Design the beam that carries one half of a hose outlet shelf. It spans between two vertical steel posts, 40 mm deep, whose facing sides are 463 mm apart. Two M10 screws pass through it from front to back. Measured from the inboard post, they sit at 231.5 mm, on the beam's centre line, and at 443.5 mm, 23 mm lower. Each screw runs in a welded-in sleeve of 16 mm diameter. A snagging hose can pull the shelf up with 3 kN and forward with 1.5 kN. One beam goes on each side of the vehicle, which makes 60 a year; the hose passes 60 mm above its centre line.

Two posts 40 mm deep suggest a tube of the same depth, so that front and back are flush. I choose 90 × 40 × 2.5 mm S235, sawn square to 463 mm and welded in upright. The height leaves 14 mm of wall under the lower hole.

With the whole load at mid-span and free ends, the upward pull gives 347 N m and 26 MPa. The forward pull gives 174 N m and, allowing for the hole, about 25 MPa. Together that is some 50 MPa.

The holes are 16.25 mm, a quarter of a millimetre over the sleeves, and go through both walls. That also lets the beam be turned round, so one piece fits both sides.

The model, in OpenSCAD:

```openscad
// Front beam, drawn on end: z runs outward from the inboard post, and x points up in the vehicle.

$fn = 96;
eps = 0.01;

HALF_W = 600;
SKIN_T = 2;
INNER_W = HALF_W - SKIN_T;
UPRIGHT_TUBE = [90, 40, 2.5, 5];  // w, h, wall, r
UPRIGHT_X = INNER_W - UPRIGHT_TUBE[0] / 2;
UPRIGHT_MID = UPRIGHT_TUBE[1] / 2;
FRONT_BEAM = UPRIGHT_X - UPRIGHT_TUBE[0];  // length on the centre line
SHELF_BOLT_DX = 212;
SHELF_BOLT_DZ = 23;
SLEEVE_HOLE = 16.25;

module rounded_rectangle(w, h, r) {
    offset(r = r)
        square([w - 2 * r, h - 2 * r], center = true);
}

// Rods toward +y, longer by eps at both ends.
module rods(points, d, length) {
    for (p = points)
        translate(p)
            rotate([-90, 0, 0])
                translate([0, 0, -eps])
                    cylinder(d = d, h = length + 2 * eps);
}

// A sawn box section along z.
module box_tube(section, length) {
    w = section[0];
    h = section[1];
    wall = section[2];
    r = section[3];
    linear_extrude(height = length)
        difference() {
            rounded_rectangle(w, h, r);
            rounded_rectangle(w - 2 * wall, h - 2 * wall, r - wall);
        }
}

middle = FRONT_BEAM / 2;

difference() {
    box_tube(UPRIGHT_TUBE, FRONT_BEAM);
    rods([[0, -UPRIGHT_MID, middle],
          [-SHELF_BOLT_DZ, -UPRIGHT_MID, middle + SHELF_BOLT_DX]],
         SLEEVE_HOLE, UPRIGHT_TUBE[1]);
}
```
